Please design the retainer for a crossed roller bearing in our wafer prober's stage. The bearing carries the chuck, is preloaded, and has thin rings that must not be squeezed from the side.

Its outer ring, 41 mm outside and about 33 mm inside, sits with a slip fit in a steel plate, on a ledge. Count heights from the outer ring's upper face. The plate's top lies 1.5 mm lower, and has six M3 threads on a 47 mm circle. The plate is 7.5 mm thick.

The inner ring, about 32 mm across, turns with the table above. That table has a recess over the bearing, 57 mm wide, with its roof at 2 mm. Nothing may touch there as it turns.

The needles can press with 100 N at 75 mm from the axis, so the bearing is tipped with 7.5 N m and must not rock in its seat. Dry nitrogen, no lubricant to spare. 100 pieces a year.

The bearing may only be held by its end faces, so a ring presses the outer one down on its ledge. It is turned from stainless steel 303, which needs no coating in this place.

Its inner lip, from 36 to 41 mm, bears on the outer ring and stays about 2 mm clear of the turning inner one. Outside the bearing the ring steps down by 1.3 mm. The plate lies 1.5 mm down, so 0.2 mm stays open and the screws' whole force goes into the bearing. The step is bored to 41.2 mm and doesn't squeeze the bearing.

The ring is 56 mm across and stands 1.5 mm up. That leaves 0.5 mm to the table's recess, at the side and above. Screw heads would use up that gap, so the six M3 screws are countersunk, in 2.8 mm of metal.

Lip and ledge hold the outer ring between 36 and 41 mm. If no edge of it is to lift under the 7.5 N m, they must press it with 7500 / 9.1 = 824 N, where 9.1 mm is the core radius of that face, (20.5² + 18²) / (4 × 20.5). That is 137 N a screw, which is little for M3.

The screws pull 3 mm outside the bearing, though, and dish the ring. Tighten them to 0.2 N m only, in thread locker: that gives 0.2 / (0.2 × 0.003) = 333 N each, or 2000 N in all, and the rim sinks by less than 0.1 mm. At the 1 N m that is usual for M3, the ring would yield and its rim would come down on the plate.

CAD program (FreeCAD, mm):

```python
"""Clamp ring. Holds the crossed roller bearing's outer ring down on the Z plate's lip."""

import math
import FreeCAD as App
import Part
from FreeCAD import Vector


def polar(radius, angle, z=0):
    return Vector(radius * math.cos(math.radians(angle)), radius * math.sin(math.radians(angle)), z)


CLEAR = {3: 3.4, 4: 4.5, 5: 5.5, 6: 6.6, 8: 9, 10: 11}
SUNK_HEAD = 2.24  # ISO 10642, in diameters
CROSSED_D = 25  # bore
CROSSED_OD = 41  # outer diameter
CROSSED_B = 8  # width
THETA_BEARING, THETA_LIP = (CROSSED_D, CROSSED_OD, CROSSED_B), (36, 1)  # crossed rollers, preloaded: no play, and 63 N m against tilt
CLAMP_RING_D, CLAMP_RING_ZS, CLAMP_RING_BORE = 56, (-1.3, 1.5), THETA_BEARING[1] + 0.2  # z from the bearing's top; the ring stays 0.2 off the Z plate
CLAMP_RING_SCREWS = [polar(23.5, 60 * k) for k in range(6)]


def sunk_holes(d, points, depth):
    """Clearance holes for countersunk screws, in the face that looks up."""
    down = Vector(0, 0, -1)
    hole, head = CLEAR[d] / 2, SUNK_HEAD * d / 2
    tools = []
    for p in points:
        tools.append(Part.makeCylinder(hole, depth, p, down))
        tools.append(Part.makeCone(head, hole, head - hole, p, down))  # 90 degrees
    return tools


(low, top), lip, bore, r = CLAMP_RING_ZS, THETA_LIP[0] / 2, CLAMP_RING_BORE / 2, CLAMP_RING_D / 2
ring = Part.makeCylinder(r, top - low, Vector(0, 0, low))
ring = ring.cut(Part.makeCylinder(lip, top - low, Vector(0, 0, low)))
ring = ring.cut(Part.makeCylinder(bore, -low, Vector(0, 0, low)))
ring = ring.cut(sunk_holes(3, [p + Vector(0, 0, top) for p in CLAMP_RING_SCREWS], top - low))

result = ring.removeSplitter()
Part.show(result)
```
